- Turns the hollow input shaft of the gear that bends a robot's wrist, and also carries a bearing for a second shaft that runs through its middle.
- Datum: the end face of the gear's shaft, measured outwards.
- Gear shaft: 28 mm outside, 14 mm bore, four M3 threads on a 22 mm circle. It stands only 2 mm out of the gear's fixed housing, which is 62 mm across.
- Belt: HTD, 3 mm pitch, 6 mm wide, from a flanged 20-tooth motor pulley. This one turns half as fast, at up to 2,450 rpm.
- Bearing: 8 x 16 x 5 mm, from 0 to 5 mm. A 10.5 mm spacer passes out beyond it.
- Another pulley begins at 9 mm.
- Torque: 1.9 N m if the motor gives its full peak.
- Dry belt room, 300 a year.

Half speed from 20 teeth means 40 teeth, a pitch circle of 38.2 mm. The peak belt pull is 1.9/0.0191 = 100 N, light enough for aluminium 6061-T6, which also keeps the fast-turning mass down. I turn it on a stub, mill the grooves and drill it.

Only 9 mm is free, so everything nests. The bearing is pressed into the middle of the pulley, under the teeth, against a 1 mm lip with a 14.4 mm hole that lets the spacer through. A 1.5 mm skirt fits over the 28 mm shaft and centres the pulley. Its 42 mm outside also serves as the inner belt flange.

Four M3 button screws clamp the 6 mm web to the shaft. Their heads sit in a 1 mm recess and end at about 7.7 mm.

CAD program (build123d, mm):

```python
"""J5 pulley."""

import math
from typing import NamedTuple
from build123d import *

ORIGIN = Vector(0, 0, 0)
UP = Vector(0, 0, 1)
FAR = Vector(0, 1, 0)
BACK = Vector(1, 0, 0)
STOCK = 3
SNUG = 0.01
CLEAR = {3: 3.4, 4: 4.5, 5: 5.5, 6: 6.6, 8: 9, 10: 11}
DRILL_POINT = 0.182  # height of a 140 degree point, per diameter


def on(way, point=ORIGIN, turn=0):
    """A place at point whose z runs along way."""
    return Plane(point, x_dir=FAR if abs(way.X) > 0.99 else BACK - way * way.X, z_dir=way).location * Rot(0, 0, turn)


def plan(z):
    return Plane.XY.offset(z)


def polar(r, angle):
    return Vector(r * math.cos(math.radians(angle)), r * math.sin(math.radians(angle)))


def evenly(count, first=0):
    return [first + 360 * k / count for k in range(count)]


def bolt_circle(plane, d, angles, centre=(0, 0)):
    return [plane.from_local_coords(Vector(*centre) + polar(d / 2, a)) for a in angles]


def closed(runs):
    """The face inside points and three-point arcs, joined by straight lines."""
    edges = []
    for run, after in zip(runs, runs[1:] + runs[:1]):
        if len(run) == 3:
            edges.append(Edge.make_three_point_arc(*run))
        if (after[0] - run[-1]).length > 1e-6:
            edges.append(Edge.make_line(run[-1], after[0]))
    face = Face(Wire(edges))
    return face if face.normal_at().Z > 0 else closed([run[::-1] for run in runs[::-1]])


def outline(corners):
    """A polygon of corners (x, y), or (x, y, radius) where they are rounded."""
    points, runs = [Vector(*c[:2]) for c in corners], []
    for k, (corner, p) in enumerate(zip(corners, points)):
        if len(corner) < 3 or not corner[2]:
            runs.append((p,))
            continue
        u, v = (points[k - 1] - p).normalized(), (points[(k + 1) % len(points)] - p).normalized()
        half, r = math.radians(u.get_angle(v)) / 2, corner[2]
        runs.append((p + u * (r / math.tan(half)), p + (u + v).normalized() * (r / math.sin(half) - r), p + v * (r / math.tan(half))))
    return closed(runs)


def wrap(circles, grow=0):
    """A band drawn anticlockwise round circles (x, y, r); a negative r is a hollow."""
    circles = [(Vector(x, y), r + grow) for x, y, r in circles]
    normals = []
    for (a, ra), (b, rb) in zip(circles, circles[1:] + circles[:1]):
        normals.append(math.degrees(math.atan2((b - a).Y, (b - a).X) - math.acos((ra - rb) / (b - a).length)))
    runs = []
    for k, (c, r) in enumerate(circles):
        sweep = (normals[k] - normals[k - 1]) % 360 - (360 if r < 0 else 0)
        runs.append(tuple(c + polar(r, normals[k - 1] + sweep * f) for f in (0, 0.5, 1)))
    return closed(runs)


def slot(x, y, d, travel):
    return wrap([(x - travel / 2, y, d / 2), (x + travel / 2, y, d / 2)])


def chamfered(profile):
    """A turned profile (r, z), with the chamfers that corners (r, z, size) ask for."""
    points, out = [Vector(*p[:2]) for p in profile], []
    for k, p in enumerate(points):
        ends = (points[k - 1], points[(k + 1) % len(points)]) if len(profile[k]) > 2 else ()
        out += [tuple(p + (q - p).normalized() * profile[k][2])[:2] for q in ends] or [profile[k]]
    return out


def spin(corners, place=Location(), mode=Mode.ADD):
    """Revolves corners (r, z) about the z of place."""
    revolve(place * (Plane.XZ * outline(corners)), Axis(place), mode=mode)


class Holes(NamedTuple):
    """Drilled holes whose mouths open along way; sink: a counterbore (d, depth)."""

    way: Vector
    points: list
    d: float
    depth: float
    sink: tuple = None

    def cutters(self):
        r = self.d / 2
        mouth = [(r, -self.sink[1]), (self.sink[0] / 2, -self.sink[1]), (self.sink[0] / 2, STOCK)] if self.sink else [(r, 0.5)]
        profile = outline([(0, -self.depth - DRILL_POINT * self.d), (r, -self.depth), *mouth, (0, mouth[-1][1])])
        return [on(self.way, p) * Solid.revolve(Plane.XZ * profile, 360, Axis.Z) for p in self.points]


def machine(*features):
    for feature in features:
        add(feature.cutters(), mode=Mode.SUBTRACT, clean=False)


class Belt(NamedTuple):
    """An HTD belt's profile, and the grooves of its pulleys."""

    pitch: int
    sunk: float
    groove: float
    deep: float
    back: float
    width: int
    face: int

    def tip(self, teeth):
        return teeth * self.pitch / math.pi / 2 - self.sunk


HTD3 = Belt(3, 0.38, 1.9, 1.2, 1.2, 6, 7)
B688 = (8, 16, 5)


def groove(belt, teeth):
    """One groove of a pulley, on +x."""
    inner = belt.tip(teeth) - belt.deep + belt.groove / 2
    return slot(inner + belt.groove / 2, 0, belt.groove, belt.groove)


def cut_grooves(belt, teeth, z0):
    add([Solid.extrude(Rot(0, 0, a) * (plan(z0) * groove(belt, teeth)), UP * belt.face) for a in evenly(teeth)], mode=Mode.SUBTRACT)


J5_TEETH = (20, 40)
J5_INPUT_D = 28
J5_PULLEY_BOLTS = 22
J5_PULLEY_WEB = B688[2] + 1
SEAT_688, LIP_688 = (B688[1] - SNUG) / 2, 7.2  # radii: the outer ring's seat, and its shoulder
J5_PULLEY = chamfered([
    (J5_INPUT_D / 2, -1.5, 0.3), (21, -1.5), (21, 0), (HTD3.tip(J5_TEETH[1]), 0), (HTD3.tip(J5_TEETH[1]), HTD3.face), (14.5, HTD3.face), (14.5, J5_PULLEY_WEB),
    (LIP_688, J5_PULLEY_WEB), (LIP_688, B688[2]), (SEAT_688, B688[2]), (SEAT_688, 0, 0.3), (J5_INPUT_D / 2, 0)])
J5_PULLEY_HOLES = Holes(UP, bolt_circle(plan(J5_PULLEY_WEB), J5_PULLEY_BOLTS, evenly(4)), CLEAR[3], J5_PULLEY_WEB + 1)

with BuildPart() as part:
    spin(J5_PULLEY)
    cut_grooves(HTD3, J5_TEETH[1], 0)
    machine(J5_PULLEY_HOLES)

result = part.part
```
